The cap closes the top of a motor's spinning bell and drives the propeller. Measure heights from the motor's foot.

A steel ring, 14 mm outside and 13 mm in its top bore, ends at 10.4 mm; below 9.4 mm its bore is 12.7 mm. Inside it stand twelve magnets, each a 24° arc from radius 5.7 to 6.33, with their tops at 9.4 mm; they need even spacing. The shaft has a shoulder at 11.7 mm and above it a 2.02 mm collar, ending at 13.8. The propeller's 9 mm hub sits on top, held by two M2 screws 5 mm apart that reach 2.5 mm below it. The fixed copper coils end at 9.75 mm and give off about 1.2 W, so they want air.

Peak torque is 17 mN m, thrust 0.65 N upward, speed up to 33,600 rpm. Make 8,000 a year.

At 33,600 rpm the cap must run true, so it is turned from aluminium 6061-T6, with spigot and shaft hole cut in the same holding. The spigot is 13.04 mm for a press fit in the ring. The 2 mm hole presses onto the collar until the cap meets the shaft's shoulder.

The propeller seat lies at 14 mm, which leaves 2.3 mm of metal for the M2 threads. At peak torque each screw carries 17 / 5 = 3.4 N. The screws end well above the coils. Only 0.5 mm remains between each thread and the shaft hole, fixed by the 5 mm spacing.

Six windows are milled through the cone for air, leaving spokes 1.8 mm wide; the propeller screws lie in line with two of them. Under the spigot, twelve teeth 0.55 mm wide fit the 6° gaps between magnets and space them without a jig.

CAD program (CadQuery, mm):

```python
"""Bell cap."""

import math
import cadquery as cq

MOTOR_D = 14
RING_TOP = 10.4
RING_BORE, RING_SEAT = 12.7, 13  # the wall behind the magnets carries their flux unsaturated; the wider seat takes the cap
POLES = 12
SPIGOT_D, SPIGOT_H, CAP_BORE, CAP_CEILING = RING_SEAT + 0.04, 1, 11.6, 11.7
CROWN_D, CROWN_H, CROWN_TOOTH = RING_BORE - 0.1, 0.8, 0.55  # teeth under the spigot space the magnets
CAP_EDGE, SEAT_Z, SEAT_D = 11.9, 14, 8.6
SPOKES, SPOKE_W, CAP_WINDOW_R, CAP_WINDOW_Z = 6, 1.8, 2.1, 11.5
CAP_HOLE = 2
CAP_LEAD = 0.1
PROP_SCREWS = 5  # T-mount: a 1.5 shaft between two M2 screws

MAGNET_TOP = RING_TOP - SPIGOT_H
SPOKE_APEX = SPOKE_W / 2 / math.sin(math.pi / SPOKES)
WINDOW_X = SPOKE_APEX + MOTOR_D / 2 * math.cos(math.pi / SPOKES)
WINDOW_Y = MOTOR_D / 2 * math.sin(math.pi / SPOKES)
CAP_WINDOW = [(SPOKE_APEX, 0), (WINDOW_X, -WINDOW_Y), (WINDOW_X, WINDOW_Y)]

section = [
    (CAP_HOLE / 2, CAP_CEILING + CAP_LEAD), (CAP_HOLE / 2 + CAP_LEAD, CAP_CEILING), (CAP_BORE / 2, CAP_CEILING), (CAP_BORE / 2, MAGNET_TOP - CROWN_H),
    (CROWN_D / 2, MAGNET_TOP - CROWN_H), (CROWN_D / 2, MAGNET_TOP), (SPIGOT_D / 2, MAGNET_TOP + 0.2), (SPIGOT_D / 2, RING_TOP),
    (MOTOR_D / 2, RING_TOP), (MOTOR_D / 2, CAP_EDGE), (SEAT_D / 2, SEAT_Z), (CAP_HOLE / 2, SEAT_Z)]
window = (
    cq.Workplane("XY", origin=(0, 0, CAP_WINDOW_Z))
    .polyline(CAP_WINDOW).close()
    .extrude(SEAT_Z)
    .edges("|Z").edges("<X").fillet(CAP_WINDOW_R)
)

cap = cq.Workplane("XZ").polyline(section).close().revolve(360, (0, 0, 0), (0, 1, 0))
for i in range(SPOKES):
    cap = cap.cut(window.rotate((0, 0, 0), (0, 0, 1), (i + 0.5) * 360 / SPOKES))

# a pocket for the end of each magnet
pockets = (
    cq.Workplane("XY", origin=(0, 0, MAGNET_TOP))
    .circle(MOTOR_D / 2)
    .polarArray(CROWN_D / 2, 180 / POLES, 360, POLES)
    .rect(CROWN_D - CAP_BORE + 0.2, CROWN_TOOTH)
    .extrude(-CROWN_H)
)
cap = cap.cut(pockets)

screws = (
    cq.Workplane("XY", origin=(0, 0, SEAT_Z))
    .pushPoints([(-PROP_SCREWS / 2, 0), (PROP_SCREWS / 2, 0)])
    .circle(2 / 2)
    .extrude(-SEAT_Z)
)
result = cap.cut(screws)
```
